The foam nose of a training aircraft comes off by hand for access to camera and battery. This frame closes the nose and joins it to a matching frame on the fuselage. Datum: joint plane, centreline, height from the bottom of the foam; mm.

- Nose section at the joint: 162 wide, 145 high, widest at 72.
- The fuselage frame has four 4.2 holes at 69 either side, heights 50 and 88. On its top and bottom rims are catches 20 wide and 1.4 high, with shoulders 8 behind the joint.
- Two nine-pin D-sub plugs at 22 either side, height 113: rear-mounted, cut-out 20.5 x 11.4, screws 25 apart.
- A battery 91 wide passes through, between heights 23 and 87.
- The nose carries 1 kg, 43 ahead of the joint, at up to 3 g.
- No tools and no loose fasteners; 1,000 a year.

29 N at 43 mm is only 1.3 N m, about 9 N at a latch on the top or bottom edge. Moulded-in latches can hold that, and nylon PA6 is tough enough to flex in them, so the frame is one injection moulding.

A 2.5 mm web with a 1.5 mm rim wraps the foam for 5.5 mm and is glued to it. Four tapered pegs, 6 mm long, carry the shear and line up the plugs before they meet. The latches are rockers on two short legs: the barb bites 0.8 mm behind its catch, and pressing the tab at the other end lifts it.

The window is 124 x 79 mm, which leaves over 16 mm on each side of the battery. Two slots lighten the web above and below. Pads 3.2 mm thick carry the plugs, with countersunk screw holes so that the joint face stays flat. Everything draws in a two-plate mould.

CAD program (FreeCAD, mm):

```python
"""Nose frame. Heights run along y, with the bottom of the foam at y = 90; the joint face is z = 0, and the rim rises along +z."""

import math
import FreeCAD as App
import Part
from FreeCAD import Vector

DRAFT, LEAST_DRAFT = 1, 0.011  # injection mouldings: degrees on rims, and mm a mm on ribs and latches
NOSE_SECTION = (81, 90, 235, 162)  # half width, belly, deck, and height of the widest place
DECK_FULL, BELLY_FULL = 2.7, 3.0  # fullness of the section: 2 is an ellipse
WEB, RIM = 2.5, 1.5  # walls of the joint frames
NOSE_FRAME = 8
GLUE = 0.05
LATCH_GAP, LATCH_TOP, LATCH_BITE, CATCH = 1.7, 3.5, 0.8, 1.4  # inside of the latches
PEG = 4
NOSE_LATCH = (20, 7)
NOSE_PEGS = [(x, z) for x in (-69, 69) for z in (140, 178)]
NOSE_WINDOW = (124, 111, 190)  # width, sill and lintel: the battery passes, and a camera crosswise
NOSE_PLUGS = [(-22, 203), (22, 203)]
NOSE_SLOTS = [((0, 101), 76, 10), ((0, 221), 56, 11)]  # lightening: middle, length, width
PLUG_PAD = 3.2
DSUB_E = (30.8, 12.5, 25, 16.92, 20.5)  # IEC 60807 shell E (9 pins)
DSUB_HIGH = (8.36, 11.4)
DSUB_FLANK = 10


def hull_points(half, belly, deck, mid, full=(DECK_FULL, BELLY_FULL), count=32):
    """(x, height) round a fuselage section, starting beside the keel."""
    points = []
    for k in range(count):
        turn = 2 * math.pi * (k + 0.5) / count
        across, up = math.sin(turn), -math.cos(turn)
        n, high = (full[0], deck - mid) if up > 0 else (full[1], mid - belly)
        reach = (abs(across) ** n + abs(up) ** n) ** (-1 / n)
        points.append((half * reach * across, mid + high * reach * up))
    return points


def round_corners(block, corner):
    """Fillets the edges of a block that run along z."""
    return block.makeFillet(corner, [e for e in block.Edges if abs(e.tangentAt(e.FirstParameter).z) > 0.99])


def slab(xs, ys, zs, corner=0.0):
    """A block between three pairs of limits, with round corners about z."""
    block = Part.makeBox(xs[1] - xs[0], ys[1] - ys[0], zs[1] - zs[0], Vector(xs[0], ys[0], zs[0]))
    return round_corners(block, corner) if corner else block


def both(half):
    return -half, half


def hull_outline(z, grow):
    half, belly, deck, widest = NOSE_SECTION
    points = [Vector(x, up, z) for x, up in hull_points(half + grow, belly - grow, deck + grow, widest)]
    curve = Part.BSplineCurve()
    curve.interpolate(Points=points[4:] + points[:4], PeriodicFlag=True,
                      Parameters=[float(i) for i in range(len(points) + 1)])
    curve.setOrigin(len(points) - 3)  # the seam runs beside the keel, under a latch
    return Part.Wire([curve.toShape()])


def frame_cup(outline, depth):
    """A web with a drafted rim that wraps the foam."""
    spread = depth * math.tan(math.radians(DRAFT))
    cup = Part.makeLoft([outline(0, GLUE + RIM), outline(depth, GLUE + RIM + spread)], True, True)
    return cup.cut(Part.makeLoft([outline(z, GLUE + spread * z / depth) for z in (WEB, depth + 1)], True, True))


ON_NOSE_RIM = (App.Placement(Vector(0, NOSE_SECTION[2] + GLUE + RIM, 0), App.Rotation()),
               App.Placement(Vector(0, NOSE_SECTION[1] - GLUE - RIM, 0), App.Rotation(Vector(0, 0, 1), 180)))


def tapered(rows):
    """A bar along z through rectangles: z, half width, bottom, top."""
    return Part.makeLoft([Part.makePolygon([Vector(-half, low, z), Vector(half, low, z), Vector(half, high, z),
                                            Vector(-half, high, z), Vector(-half, low, z)])
                          for z, half, low, high in rows], True, True)


def latch_tunnel(depth, width, tab):
    """The room under a latch, from its barb to beyond its tab."""
    ends = (-depth - 0.15, depth + tab + 1)
    return tapered([(z, width / 2 + 0.3 + grow, -0.2 - grow, LATCH_GAP + grow) for z in ends for grow in [(z - ends[0]) * LEAST_DRAFT]])


def latch(depth, width, tab):
    """A rocker on two legs: its barb snaps behind the other frame's catch, and a press on its tab lifts it off."""
    tip, pivot = -depth - 3.5, depth - 0.7
    rocker = tapered([(z, width / 2 + 0.2 - less, 0, LATCH_TOP - less)
                      for z in (tip, pivot, depth + tab) for less in [abs(z - pivot) * LEAST_DRAFT]])
    # the underside, with the barb's lead-in
    under = [(tip - 1, LATCH_GAP + 0.4), (tip - 1, -1), (depth + tab + 1, -1),
             (depth + tab + 1, CATCH - LATCH_BITE), (-depth - 0.8, CATCH - LATCH_BITE)]
    profile = Part.Face(Part.makePolygon([Vector(-width, y, z) for z, y in under + under[:1]]))
    rocker = rocker.cut(profile.extrude(Vector(2 * width, 0, 0)))
    return rocker.fuse(slab(both(width / 2 + 2), (-0.9, LATCH_TOP - 0.3), (depth - 3, depth)))  # legs


def fasten(frame, depth, latches):
    """A frame with latches on its rim. latches: place, width and tab."""
    for place, width, tab in latches:
        frame = frame.fuse(latch(depth, width, tab).transformed(place.toMatrix()))
    for place, width, tab in latches:
        frame = frame.cut(latch_tunnel(depth, width, tab).transformed(place.toMatrix()))
    return frame


def slot(at, long, wide):
    """A lightening slot through the web."""
    x, y = at
    r = wide / 2
    reach = long / 2 - r
    a, b = Vector(x - reach, y - r, 0), Vector(x + reach, y - r, 0)
    c, d = Vector(x + reach, y + r, 0), Vector(x - reach, y + r, 0)
    outline = Part.Wire([Part.LineSegment(a, b).toShape(),
                         Part.Arc(b, Vector(x + long / 2, y, 0), c).toShape(),
                         Part.LineSegment(c, d).toShape(),
                         Part.Arc(d, Vector(x - long / 2, y, 0), a).toShape()])
    return Part.Face(outline).extrude(Vector(0, 0, WEB))


def dee(wide, high, corner, depth):
    """The D of a D-sub, its wide side up."""
    flank = math.radians(DSUB_FLANK)
    top = wide / 2 - corner + corner / math.tan(math.pi / 4 - flank / 2)
    bottom = top - high * math.tan(flank)
    points = [Vector(top, high / 2, 0), Vector(-top, high / 2, 0), Vector(-bottom, -high / 2, 0), Vector(bottom, -high / 2, 0)]
    block = Part.Face(Part.makePolygon(points + points[:1])).extrude(Vector(0, 0, depth))
    return round_corners(block, corner)


def plug_pad(shell):
    """Pad and cut-outs for a D-sub, which is screwed from the joint face."""
    long, high, pitch, _, cut_out = shell
    cuts = [dee(cut_out, DSUB_HIGH[1], 3.4, PLUG_PAD)]
    for x in both(pitch / 2):
        cuts.append(Part.makeCylinder(3.2 / 2, PLUG_PAD, Vector(x, 0, 0)))
        cuts.append(Part.makeCone(3.4, 1.6, 1.8, Vector(x, 0, 0)))
    return slab(both(long / 2 + 0.5), both(high / 2 + 1.2), (WEB - 0.5, PLUG_PAD), 1.5), cuts


def peg(at, length):
    """Stands out of a joint face and keeps the two frames in line."""
    return Part.makeCone(PEG / 2, PEG / 2 - length / 14, length, Vector(*at, 0), Vector(0, 0, -1))


width, sill, lintel = NOSE_WINDOW
frame = frame_cup(hull_outline, NOSE_FRAME)
frame = frame.cut(slab(both(width / 2), (sill, lintel), both(WEB), 4))
for at, long, wide in NOSE_SLOTS:
    frame = frame.cut(slot(at, long, wide))
for at in NOSE_PEGS:
    frame = frame.fuse(peg(at, 6))
pad, cuts = plug_pad(DSUB_E)
for at in NOSE_PLUGS:
    frame = frame.fuse(pad.translated(Vector(*at, 0)))
    for tool in cuts:
        frame = frame.cut(tool.translated(Vector(*at, 0)))

result = fasten(frame, NOSE_FRAME, [(place, *NOSE_LATCH) for place in ON_NOSE_RIM]).removeSplitter()
Part.show(result)
```
